- Top of a rover's lower leg: joins a guide tube to the knee fork at an angle, and holds a spring and a stroke sensor.
- Datum: where the leg's axis meets the fork's face.
- Fork face: tilted 20° from square to the axis; two M3 screws, 19 mm apart along the tilt's hinge line, reach 5 mm in.
- Tube: 27 mm outside, inner thread M25 x 1; its end lies at 19 mm.
- Spring: 16 mm outside, foot at 22 mm. A rubber ring 23 / 17 mm sits on this part's end at 27 mm.
- Sensor: 9.5 mm round, from 9 mm on, clamped by an M3 set screw. Its two leads go to a 5 x 6 mm round socket, reached from the side at 13 mm.
- Bending: up to 7.2 N m, both ways.
- Dust and splashes; 12 per year.

Most surfaces lie round the leg's axis, so the part is turned from aluminium 6061-T6, and the head is milled: 26 mm square, then cut at 20° in tilted jaws. The crank thus costs one cut, and the tube stays straight.

The head is blunt at one side, so the tilted face ends 4.4 mm from the screws' line there and 13.8 mm on the other. The worse direction pulls 7.2 / 0.0044 / 2 = 820 N on each M3, less than half of what yields a stainless one.

The body is 30 mm, which gives the tube a shoulder at 19 mm. Below it a 2 mm relief lets the M25 x 1 thread run out, so the tube seats squarely.

Inside, a 17 mm bore centres the spring and a 9.54 mm bore the sensor. A groove beside the sensor carries its leads to the port at 13 mm, whose step stops the round socket. The set screw comes in from the opposite side. The part is anodised.

CAD program (FreeCAD, mm):

```python
"""Shank socket. Its square head is mitred to crank the lower leg; it seats the spring and holds the linear potentiometer.
z runs down the leg from where its axis meets the fork's face, so the part is drawn upside down."""

import FreeCAD as App
import Part
from FreeCAD import Vector

PITCH = {2: 0.4, 2.5: 0.45, 3: 0.5, 4: 0.7}
FINE, RELIEF_L, RELIEF_DEPTH = 1, 2, 1.6  # pitch of the threads from M12 up, and their relief
SLIP = 0.04
LEAD = 0.3  # lead-in chamfer
BRIDGE_SCREWS = 19
CRANK = 20
SOCKET_D = 30
SOCKET_TOP = -1.5
SOCKET_L = 19
SOCKET_HEAD, SOCKET_HEAD_D, SOCKET_HEAD_END = 26, 36, 6  # its square head, across flats and corners
SOCKET_FLATS_L = SOCKET_HEAD_END - SOCKET_TOP + LEAD  # they run just past the turned shoulder
SOCKET_THREAD, SOCKET_SPIGOT, SOCKET_TAP = 25, 8, 6
PORT_S = 13
PORT_D = 5
FOOT_SOCKET_L = 6
GROOVE_D, GROOVE_R = 4, 5.5  # the potentiometer's leads slide down it to the port
SPRING_SEAT = (17, 22)
GAUGE_D = 9.5
GAUGE_TOP = 9


def turned(*points):
    """A round piece about z, from the (diameter, z) corners of its half section."""
    corners = [Vector(d / 2, 0, z) for d, z in points]
    section = Part.Face(Part.makePolygon(corners + corners[:1]))
    return section.revolve(Vector(0, 0, 0), Vector(0, 0, 1), 360)


def tapped(d, depth):
    """Blind tapped hole, from the origin up z."""
    thread = Part.makeCylinder(d / 2, depth)
    drill = Part.makeCylinder((d - PITCH[d]) / 2, depth + 2 * PITCH[d])
    return thread.fuse(drill)


SOCKET_HOLES = [Vector(0, -BRIDGE_SCREWS / 2, 0), Vector(0, BRIDGE_SCREWS / 2, 0)]
MITRE = App.Placement(Vector(0, 0, 0), App.Rotation(Vector(0, 1, 0), -CRANK))

core, end = SOCKET_THREAD - RELIEF_DEPTH, SOCKET_L + SOCKET_SPIGOT
thread_lead = 0.7 * FINE
socket = turned((0, SOCKET_TOP), (SOCKET_HEAD_D, SOCKET_TOP), (SOCKET_HEAD_D, SOCKET_HEAD_END), (SOCKET_D, SOCKET_HEAD_END),
                (SOCKET_D, SOCKET_L - LEAD), (SOCKET_D - 2 * LEAD, SOCKET_L),
                (core, SOCKET_L), (core, SOCKET_L + RELIEF_L), (SOCKET_THREAD, SOCKET_L + RELIEF_L),
                (SOCKET_THREAD, end - thread_lead), (SOCKET_THREAD - 2 * thread_lead, end),
                (SPRING_SEAT[0], end), SPRING_SEAT, (GAUGE_D + SLIP, SPRING_SEAT[1]), (GAUGE_D + SLIP, GAUGE_TOP), (0, GAUGE_TOP))

# square head
around = Part.makeCylinder(SOCKET_HEAD_D, SOCKET_FLATS_L, Vector(0, 0, SOCKET_TOP))
square = Part.makeBox(SOCKET_HEAD, SOCKET_HEAD, SOCKET_FLATS_L, Vector(-SOCKET_HEAD / 2, -SOCKET_HEAD / 2, SOCKET_TOP))
socket = socket.cut(around.cut(square))

# mitre and its screw holes
waste = Part.makeBox(2 * SOCKET_HEAD_D, 2 * SOCKET_HEAD_D, SOCKET_HEAD_D, Vector(-SOCKET_HEAD_D, -SOCKET_HEAD_D, -SOCKET_HEAD_D))
socket = socket.cut(waste.transformed(MITRE.toMatrix()))
for p in SOCKET_HOLES:
    socket = socket.cut(tapped(3, SOCKET_TAP).translated(p).transformed(MITRE.toMatrix()))

# port, with the groove that leads to it
port = Part.makeCylinder(GROOVE_D / 2, SOCKET_D / 2, Vector(0, SOCKET_D / 2, PORT_S), Vector(0, -1, 0))
port = port.fuse(Part.makeCylinder(PORT_D / 2, SOCKET_D / 2, Vector(0, SOCKET_D / 2 - FOOT_SOCKET_L, PORT_S), Vector(0, 1, 0)))
socket = socket.cut(port)
socket = socket.cut(Part.makeCylinder(GROOVE_D / 2, end, Vector(0, GROOVE_R, PORT_S - GROOVE_D / 2)))

# cross hole opposite the port
socket = socket.cut(Part.makeCylinder(3 / 2, SOCKET_D, Vector(0, -SOCKET_D, PORT_S), Vector(0, 1, 0)))

result = socket.removeSplitter()
Part.show(result)
```
